- Closes the underside of a steering column's sliding jacket, and is the face on which the jacket is pushed upward.
- Datum: shaft axis; x forward, z up; the jacket's front end is at x = 8.
- Jacket: 2 mm steel sheet, open below, outer faces at y = ±24.5, lower edges at z = −30.5. It is zinc-plated after joining.
- Two plastic pads, 18.5 across, press from below on the centre line. Over the whole travel they touch between x = −160 and −27.
- A steel fork for the drive's nut hangs beneath, from x = −20 to 8 and y = −24 to 0.
- A steering lock's bolt may enter through a 12 mm hole at x = −218; keep 15 mm clear around it.
- Loads: up to 1.9 kN on one pad; 3.5 kN forward through the fork in a crash.
- 25,000 a year.

The pads need a flat track with no holes or seams, so the floor is a plain blank of S355, 200 x 52 x 3 mm, welded on.

One pad can push with 1.9 kN in the middle between the jacket's walls. At 3 mm the plate has (3/2)² = 2.25 times the bending strength of the jacket's own 2 mm sheet in the same steel.

At 52 mm it stands out 1.5 mm beyond each wall, which gives the weld a ledge and keeps the beads off the sliding face. In front it ends flush with the jacket and carries the fork. Behind, it runs to x = −192, 32 mm past the pads' track and 20 mm short of the lock's hole. The corners are rounded to 2 mm. Plating follows the welding, so the welds are covered too.

The part in CadQuery (millimetres):

```python
"""Jacket floor."""

import cadquery as cq

JACKET_X = (-229, 8)
JACKET_Z = -30.5
FLOOR_X, FLOOR_HALF, FLOOR_T = -192, 26, 3
FLOOR_Z = JACKET_Z - FLOOR_T

result = (
    cq.Workplane("XY", origin=((FLOOR_X + JACKET_X[1]) / 2, 0, FLOOR_Z))
    .rect(JACKET_X[1] - FLOOR_X, 2 * FLOOR_HALF)
    .extrude(FLOOR_T)
    .edges("|Z")
    .fillet(2)
)
```
